Two link bars keep our bucket's shells in step. On one shell, each link's pin is held between two lugs. Design the outer one.

From the shell's hinge axis (x outward, z up): the lug is carried by a 120 mm tube at (81, -140), welded all round with an 8 mm throat. The pin is 49.92 mm in diameter at (-79, -64). The inner lug has an 8 mm dowel hole at (-46, -64), and the only way to drill it is through yours. Washers 72 mm across must pass by on the hinge axis, so don't block that.

If one shell takes the whole bite, a link carries about 120 kN and your lug half of that. The pin seats must line up after welding. Outdoors, gritty. 120 a year.

The hinge axis decides the outline. With 46 mm of radius round the pin, the lug's upper edge passes 37.9 mm from that axis, and a 72 mm washer needs 36. A radius of 50 would come to about 35 mm and block it.

The 46 mm still leaves 21 mm of plate round the 50 mm seat. In 20 mm S355 with chamfered edges, the pin bears 60,000/(50 × 18) = 67 MPa. Round the tube a 13 mm land gives the fillets their room, and the hole has 0.4 mm of play for assembly.

The plate is laser cut with stock in the seat, then bored in line with the inner lug after welding. The dowel hole at (-46, -64) stays empty here. It only lets the drill and reamer through, and lies on the side towards the tube.

The model, in FreeCAD:

```python
"""Link lug, drawn flat: origin on the hinge axis, x outward, the brief's z along y, thickness along z.
Its dowel hole stays empty: drill and reamer pass through it to the inner lug"""

import math
import FreeCAD as App
import Part
from FreeCAD import Vector


def around(r, angle, centre=Vector(0, 0, 0)):
    return centre + Vector(r * math.cos(math.radians(angle)), r * math.sin(math.radians(angle)), 0)


LINK_PIN = Vector(-79, -64, 0)  # on the right shell
PIN_BORE = 50
DOWEL_D = 8
DOWEL_R = 33
DOWEL_SEAT_D = DOWEL_D - 0.03
DOWEL_SIDE = 0  # degrees from x, round the link pin; this side is unloaded when the link pulls, but loaded when it pushes
LEAD = 1  # lead-in chamfer
PLAY = 0.4  # least play in a cut hole before welding: bosses and hubs are turned, tubes drawn with all their tolerance on the minus side
WELD_LAND = 13  # room on tube and plate for a fillet with a throat of 8
TORQUE = Vector(81, -140, 0)
TORQUE_D = 120
RING_R = (TORQUE_D + PLAY) / 2 + WELD_LAND  # of arms and lugs, round the torque tube
LUG_T = 20
LUG_TAIL_R = 46


def outline(a, ra, b, rb):
    """A face bounded by two circles, centres a and b, and their outer tangents."""
    span = b - a
    along = math.degrees(math.atan2(span.y, span.x))
    half = math.degrees(math.acos((ra - rb) / span.Length))
    a1, a2 = around(ra, along + half, a), around(ra, along - half, a)
    b1, b2 = around(rb, along + half, b), around(rb, along - half, b)
    edges = [
        Part.LineSegment(a1, b1).toShape(),
        Part.Arc(b1, around(rb, along, b), b2).toShape(),
        Part.LineSegment(b2, a2).toShape(),
        Part.Arc(a2, around(ra, along + 180, a), a1).toShape(),
    ]
    return Part.Face(Part.Wire(edges))


def circles(shape, d):
    return [e for e in shape.Edges if isinstance(e.Curve, Part.Circle) and abs(2 * e.Curve.Radius - d) < 0.01]


lever = outline(TORQUE, RING_R, LINK_PIN, LUG_TAIL_R).extrude(Vector(0, 0, LUG_T))
for centre, d in [
    (TORQUE, TORQUE_D + PLAY),
    (LINK_PIN, PIN_BORE),
    (around(DOWEL_R, DOWEL_SIDE, LINK_PIN), DOWEL_SEAT_D),
]:
    lever = lever.cut(Part.makeCylinder(d / 2, LUG_T + 2, centre - Vector(0, 0, 1)))
lever = lever.makeChamfer(LEAD, circles(lever, PIN_BORE))

result = lever
Part.show(result)
```
